- One of two equal rails that hold down the sliding block of a robot's base-axis stop; 600 a year.
- Datum: the slide's centre line on a machined iron ledge. The ledge is 256 mm long between two abutments and reaches 61 mm to each side. It can be tapped 21 mm deep.
- The block is 47.6 mm wide. At its bottom is a foot 76 mm long, 62 mm wide and 15.8 mm high. It slides 44 mm each way, and another 39 mm in a runaway.
- In a runaway the block tips and the foot's trailing end lifts with about 58 kN, shared by both rails, 6 to 45 mm from mid-length.
- A dog on the turning part passes 58 mm above the ledge.
- Outdoor-grade protection against spray.

The rail guides the block sideways and, above all, keeps its foot down with about 29 kN. A plain bar does this, so I saw it from C45 flat, 36 x 30 mm and 220 mm long. That leaves 18 mm to each abutment and still covers the lifting end when the block has overrun.

A rebate 8 mm deep and 16 mm high along the lower inner edge takes the foot with 0.2 mm of play above it. The lip over it is 14 mm thick.

Six M12 screws stand at 26, 58 and 90 mm each side of the middle, so one is always close to the lifting end. I estimate 38 kN in the worst of them, against a proof load of 49 for class 8.8; this is to be tested. Their heads sink into 13 mm counterbores, so nothing stands above the rail, 28 mm below the dog.

C45 rusts in spray, so the rail is painted. Its underside and the floors of the counterbores, where the screws clamp it, stay free of paint and grease; its outer joint and the screw heads are painted over once it is screwed down. The faces toward the block stay free of paint too, and are greased.

The model, in CadQuery:

```python
"""Stop guide. Its origin is at mid-length of the bar's inner lower edge, which the rebate then takes away, on the ledge and 24 mm from the slide's centre line; y points away from the block, z up."""

import cadquery as cq

CLEAR = {3: 3.4, 4: 4.5, 5: 5.5, 6: 6.6, 8: 9, 10: 11, 12: 13.5, 16: 17.5}  # clearance holes
HEAD = {3: 5.5, 4: 7, 5: 8.5, 6: 10, 8: 13, 10: 16, 12: 18, 16: 24}  # ISO 4762 heads

GUIDE = (220, 36, 30)
GUIDE_SCREWS = [(i * u, GUIDE[1] / 2) for i in (-1, 1) for u in (26, 58, 90)]
STOP_FOOT = (76, 8, 16)
GUIDE_REBATE = cq.Workplane("XY").box(GUIDE[0], STOP_FOOT[1], STOP_FOOT[2], centered=(True, False, False))
GUIDE_SUNK = 13

guide = (
    cq.Workplane("XY")
    .box(*GUIDE, centered=(True, False, False))
    .cut(GUIDE_REBATE)
    .faces(">Z")
    .workplane(origin=(0, 0, 0))
    .pushPoints(GUIDE_SCREWS)
    .cboreHole(CLEAR[12], HEAD[12] + 2, GUIDE_SUNK)
)

result = guide
```
